- Carries the right edge of a cantilever rack shelf's tray from the front post, and stops equipment sliding off sideways.
- Datum: shelf mid-depth, 220.5 mm right of the centreline, 2 mm below the tray's underside; x outward, y forward, z up (mm).
- Post: front face at y 123, inner edge at x 4.5. M6 screws at x 12.05 ±0.8, z 28.05 and -3.7.
- The rack standard puts the panel's outer edge at x 20.8. The rack unit spans z -10.05 to 34.4.
- Tray: 1 mm steel, joined for good; right edge at x -2, y ±125. Pegs, 3 across and 0.6 long, point down at x -12.5, y ±100. Its front lip hangs to z -7 from y 121.4 forward.
- Load: 74 N down at y 0.
- Cable ties, 4.8 mm wide, fasten along the side.
- Indoors; 20,000 a year, plus as many mirrored.

The load's 123 mm lever makes 9 Nm at the post, and the lower screw holds about 285 N against it. That pull tries to fold the ear further. If the lower 17 mm of the fold resists, 2 mm sheet sees about 280 MPa, and 1.5 mm about 490. I choose 2 mm S355MC, which yields at 355.

The ear's fold runs the web's full 34 mm. To allow that, the flange under the tray stops at y 113, also clear of the tray's lip, and ends in a round relief. Below the web, a notch with a 2.5 mm radius frees the ear to reach the lower screw.

Behind the front 90 mm the web drops to 26 mm, as the moment is smaller there. The flange gives a 16 mm flat lap for spot welds, and 3.3 mm holes for the pegs. Oblongs of 10.5 x 7 mm take up the posts' scatter. Three 6 mm holes in the low part take the ties; a fourth, near the ear, may be covered by the post.

A progressive die suits the number, and the mirrored piece is the same blank folded the other way.

The part in OpenSCAD (millimetres):

```openscad
// Right bracket. Origin: at mid-depth, where the web's inner face meets the flange's underside.

$fn = 96;

PANEL_W = 482.6;
PANEL_H = 43.65;
SCREWS_X = 465.1;
SCREWS_Z = 31.75;
OBLONG_L = 10.5;  // for M6
OBLONG_W = 7;
OBLONG_INSET = 0.75;  // the inner arc's centre lies this far inside the screw, for posts that stand close
DEPTH = 250;
INSIDE_W = 441;
BEND_R = 1.6;  // inside, all folds
CORNER_R = 1;  // on all blanks: sharp punch corners would chip
BRACKET_T = 2;
WEB_H = 34;
LOW_WEB_H = 26;
TALL_L = 90;
SLOPE = 45;
FLANGE_W = 20;
FLANGE_L = 238;  // stops short of the ear, so that the ear's fold can run the web's full height
RELIEF_W = 4;  // round-ended, so that the web doesn't tear where the flange's fold stops
NOTCH_W = 5;  // under the ear's fold: a narrow, sharp notch would crack
NOTCH_R = 2.5;
TIE_D = 6;
TIE_Z = LOW_WEB_H / 2;
TIE_REAR = 16;
TIE_PITCH = 40;
TIE_COUNT = 3;
TIE_FRONT = 12;
PEG_HOLE_D = 3.3;  // in the flange: the tray's pegs set the width for welding
PEG_X = 208;
PEG_Y = 100;
EAR_W = (PANEL_W - INSIDE_W) / 2;
EAR_DROP = PANEL_H - WEB_H;  // the ear reaches this far below the flange
FOLD = BEND_R + BRACKET_T;  // outside radius of a bracket's folds
EAR_FOLD_Y = DEPTH / 2 - FOLD;
FLANGE_END_Y = FLANGE_L - DEPTH / 2;
HEEL_Y = FLANGE_END_Y + RELIEF_W;  // from here to the ear the web reaches down to the flange's underside
TALL_Y = DEPTH / 2 - TALL_L;
LOW_Y = TALL_Y - (WEB_H - LOW_WEB_H) / tan(SLOPE);
TIE_YS = concat(
    [for (i = [0 : TIE_COUNT - 1]) TIE_REAR - DEPTH / 2 + i * TIE_PITCH],
    [DEPTH / 2 - TIE_FRONT]
);
OBLONG_X = (SCREWS_X - INSIDE_W + OBLONG_L - OBLONG_W) / 2 - OBLONG_INSET;
OBLONG_ZS = [for (side = [-1, 1]) PANEL_H / 2 - EAR_DROP + side * SCREWS_Z / 2];
PEG_HOLE_X = PEG_X - INSIDE_W / 2;

rear = -DEPTH / 2;
eps = 0.01;

// Points of an arc about c, from angle a to angle b
function arc(c, r, a, b) =
    let (n = ceil($fn * abs(b - a) / 360))
    [for (i = [0 : n]) let (t = a + (b - a) * i / n) c + r * [cos(t), sin(t)]];

// Web with its step, the flange's relief, the heel at the ear, and cable-tie holes
module web() {
    slope_tangent = CORNER_R * tan(SLOPE / 2);
    rotate([90, 0, 90])
        linear_extrude(BRACKET_T)
            difference() {
                polygon(concat(
                    [[EAR_FOLD_Y, WEB_H]],
                    arc([TALL_Y + slope_tangent, WEB_H - CORNER_R], CORNER_R, 90, 90 + SLOPE),
                    arc([LOW_Y - slope_tangent, LOW_WEB_H + CORNER_R], CORNER_R, SLOPE - 90, -90),
                    arc([rear + CORNER_R, LOW_WEB_H - CORNER_R], CORNER_R, 90, 180),
                    [[rear, FOLD]],
                    arc([FLANGE_END_Y + RELIEF_W / 2, FOLD], RELIEF_W / 2, 180, 0),
                    arc([HEEL_Y + CORNER_R, CORNER_R], CORNER_R, 180, 270),
                    [[EAR_FOLD_Y, 0]]
                ));
                for (y = TIE_YS)
                    translate([y, TIE_Z])
                        circle(d = TIE_D);
            }
}

// Flange, folded inward, with the holes for the tray's pegs
module flange() {
    edge_x = BRACKET_T - FLANGE_W;
    intersection() {
        // Folded section
        translate([0, FLANGE_END_Y + eps, 0])
            rotate([90, 0, 0])
                linear_extrude(FLANGE_L + 2 * eps)
                    polygon(concat(
                        [[BRACKET_T, FOLD + eps]],
                        arc([-BEND_R, FOLD], FOLD, 0, -90),
                        [[edge_x - eps, 0], [edge_x - eps, BRACKET_T]],
                        arc([-BEND_R, FOLD], BEND_R, -90, 0),
                        [[0, FOLD + eps]]
                    ));
        // Outline from above
        translate([0, 0, -eps])
            linear_extrude(FOLD + 3 * eps)
                difference() {
                    polygon(concat(
                        [[BRACKET_T + eps, FLANGE_END_Y]],
                        arc([edge_x + CORNER_R, FLANGE_END_Y - CORNER_R], CORNER_R, 90, 180),
                        arc([edge_x + CORNER_R, rear + CORNER_R], CORNER_R, 180, 270),
                        [[BRACKET_T + eps, rear]]
                    ));
                    for (y = [-PEG_Y, PEG_Y])
                        translate([PEG_HOLE_X, y])
                            circle(d = PEG_HOLE_D);
                }
    }
}

module oblong() {
    hull()
        for (side = [-1, 1])
            translate([side * (OBLONG_L - OBLONG_W) / 2, 0])
                circle(d = OBLONG_W);
}

// The notch under the fold, two oblong holes, and the ear's corners
module ear_outline() {
    difference() {
        polygon(concat(
            [[-eps, WEB_H], [-eps, 0]],
            arc([NOTCH_W - NOTCH_R, -NOTCH_R], NOTCH_R, 90, 0),
            arc([NOTCH_W + CORNER_R, CORNER_R - EAR_DROP], CORNER_R, 180, 270),
            arc([EAR_W - CORNER_R, CORNER_R - EAR_DROP], CORNER_R, 270, 360),
            arc([EAR_W - CORNER_R, WEB_H - CORNER_R], CORNER_R, 0, 90)
        ));
        for (z = OBLONG_ZS)
            translate([OBLONG_X, z])
                oblong();
    }
}

// Ear, folded outward: the 19-inch rack face
module ear() {
    intersection() {
        translate([0, 0, -EAR_DROP - eps])
            linear_extrude(PANEL_H + 2 * eps)
                polygon(concat(
                    [[0, EAR_FOLD_Y - eps]],
                    arc([FOLD, EAR_FOLD_Y], FOLD, 180, 90),
                    [[EAR_W + eps, DEPTH / 2], [EAR_W + eps, DEPTH / 2 - BRACKET_T]],
                    arc([FOLD, EAR_FOLD_Y], BEND_R, 90, 180),
                    [[BRACKET_T, EAR_FOLD_Y - eps]]
                ));
        translate([0, DEPTH / 2 + eps, 0])
            rotate([90, 0, 0])
                linear_extrude(FOLD + 3 * eps)
                    ear_outline();
    }
}

module bracket() {
    union() {
        web();
        flange();
        ear();
    }
}

bracket();
```
